- Two of these close round the middle of an insulator and hold it to a crossarm. A mounting strap is joined for good to the crown of one.
- Seat: a steel sleeve, 38 mm across and 33 mm long between 39.8 mm shoulders.
- Strap: a 40 x 6 mm steel bar standing out from the axis. Its 40 mm runs across the insulator and its 6 mm along it, centred on the seat.
- The installer slackens the pair, turns it half round on the sleeve and tightens it again, working from one side.
- Load: 200 N on a line terminal 238 mm along the insulator, passed to the strap as about 48 N·m.
- Exposed to rain, sun and dirt for twenty years.
- 40,000 a year.

Both halves are one stamping, so the die serves twice and either can take the strap.

- **Width:** 32 mm, which drops between the shoulders with 0.5 mm at each side.
- **Seat:** 38.15 mm across, 0.15 mm over the sleeve to leave room for zinc. Each half bears over 100°.
- **Ears:** they stay 6 mm apart when the seats touch, so the bolts squeeze the sleeve and not ear against ear. That holds only while the ears stay straight, which sets the wall and the nuts' torque.
- **Holes:** 9 mm square, 74 mm apart, for M8 coach bolts. The square necks hold the bolts while the nuts are turned from one side. The 4.5 mm of flat between each hole and its bend is just enough for the bolt's 18 mm head.
- **Wall:** 6 mm, for the sake of the ears. The bolts stand at the middle of the 32 mm width, so 48 N·m tips the band over an edge 16 mm away and pulls about 1.5 kN on each bolt. Each bolt is 20 mm out from the end of the seat: 30 N·m on a 32 x 6 mm section makes about 160 MPa, and mild steel yields at 235 MPa. A 4 mm wall would see 350 MPa, and its ears would fold. The crown stands 25.1 mm from the axis, so the strap's designer is asked to cut the strap's foot to that radius, 2 mm further out than for a 4 mm wall. Tighten the nuts to 3 N·m, about 1.9 kN a bolt, which keeps the ears at about 200 MPa. From about 3.5 N·m even 6 mm ears start to fold, and a plain spanner easily passes that, so the installer needs a torque wrench and the figure on the mounting sheet. The strap is only 6 mm thick along the insulator, so its moment bends the wall locally beside the weld. That is the place to test first.

Mild steel forms to an inside radius equal to its wall and welds readily. Galvanising follows the welding, which would otherwise burn the zinc off.

CAD program (CadQuery, mm):

```python
"""Band half."""

from math import cos, radians, sin, tan
import cadquery as cq

TRUNK_D = 40
BAND_SEAT_D = 38
ZINC_ROOM = 0.15
HOLE_M8 = 9
BAND_W, BAND_T, BAND_L, BAND_GAP, BAND_BOLT_Y, BAND_WRAP = 32, 6, 98, 6, 37, 100  # 4 mm ears would fold
BAND_R = (BAND_SEAT_D + ZINC_ROOM) / 2


def omega(seat_r, wrap, drop, length, t):
    """The section of a pipe clip: a seat about the origin, and two ears that lie drop above it."""
    a = radians(wrap / 2)
    apex, z = (seat_r + t / 2) / cos(a), drop + t / 2
    y = (apex - z) / tan(a)
    bend_y, bend_z = y + 1.5 * t * tan(a / 2), z + 1.5 * t  # centre of the bend into the ear

    def bend(r, angle):
        return bend_y - r * sin(angle), bend_z - r * cos(angle)

    def left(point):
        return -point[0], point[1]

    outer, inner = seat_r + t, seat_r
    top, bottom = t, 2 * t  # bend radii of the two sides of the strip
    return (
        cq.Workplane("YZ")
        .moveTo(-length / 2, drop + t)
        .lineTo(*left(bend(top, 0)))
        .threePointArc(left(bend(top, a / 2)), left(bend(top, a)))
        .lineTo(-outer * sin(a), outer * cos(a))
        .threePointArc((0, outer), (outer * sin(a), outer * cos(a)))
        .lineTo(*bend(top, a))
        .threePointArc(bend(top, a / 2), bend(top, 0))
        .lineTo(length / 2, drop + t)
        .lineTo(length / 2, drop)
        .lineTo(*bend(bottom, 0))
        .threePointArc(bend(bottom, a / 2), bend(bottom, a))
        .lineTo(inner * sin(a), inner * cos(a))
        .threePointArc((0, inner), (-inner * sin(a), inner * cos(a)))
        .lineTo(*left(bend(bottom, a)))
        .threePointArc(left(bend(bottom, a / 2)), left(bend(bottom, 0)))
        .lineTo(-length / 2, drop)
        .close()
    )


band = omega(BAND_R, BAND_WRAP, BAND_GAP / 2, BAND_L + 2, BAND_T).extrude(BAND_W / 2, both=True)

holes = (
    cq.Workplane("XY")
    .pushPoints([(0, -BAND_BOLT_Y), (0, BAND_BOLT_Y)])
    .rect(HOLE_M8, HOLE_M8)
    .extrude(TRUNK_D)
    .edges("|Z")
    .fillet(1)
)
outline = cq.Workplane("XY").slot2D(BAND_L, 1.5 * BAND_W, 90).extrude(TRUNK_D)

result = band.intersect(outline).cut(holes)
```
